Handle for a chuck key, 3,000 a year. It passes across a hardened steel shank of 22 mm diameter, through a 12.05 mm drilled hole, and must stay fixed at its middle without a further fastener.

The turner pulls with one hand on each side. At the worst, the two hands together put 160 N·m into the shank, each about 110 mm from its axis. The key is handled with oily hands, dropped on the floor and left among chips. At assembly, one end has to go through the hole by hand.

Two hands at 110 mm means 727 N each, so the bar is 240 long, which puts the hands just inside its ends. At the face of the shank, 11 mm from the axis, the moment is 727 × 99 = 72 N·m. A 12 mm bar then sees about 424 MPa in bending. Bright 42CrMo4 carries that when bought quenched and tempered, at 30 HRC, so no heat treatment follows. Pulled by one hand alone, the same torque would double the stress, so full torque is a two-handed job.

The bar is cut, chamfered 1 mm at both ends and knurled over the middle 22 mm, the width of the shank. The plain arms slide through the 12.05 hole. The knurl has a mean size of 12.09, with crests 0.1 higher, so it grips when pressed in and needs no pin or weld.

CAD program (OpenSCAD, mm):

```openscad
// Key bar. Bright bar, h9: its arms slide through the shank's drilled hole, and a knurl makes its middle tight.

$fn = 96;

CHAMFER = 1;
KEY_D = 22;
BAR_D = 12;
BAR_L = 240;
KNURL_D = 12.09;  // mean size of the bar's knurl, whose crests stand 0.1 higher

// half section: radius along x, bar axis along y
rotate_extrude()
    polygon([
        [0, -BAR_L / 2],
        [BAR_D / 2 - CHAMFER, -BAR_L / 2],
        [BAR_D / 2, -BAR_L / 2 + CHAMFER],
        [BAR_D / 2, -KEY_D / 2],
        [KNURL_D / 2, -KEY_D / 2],
        [KNURL_D / 2, KEY_D / 2],
        [BAR_D / 2, KEY_D / 2],
        [BAR_D / 2, BAR_L / 2 - CHAMFER],
        [BAR_D / 2 - CHAMFER, BAR_L / 2],
        [0, BAR_L / 2]
    ]);
```
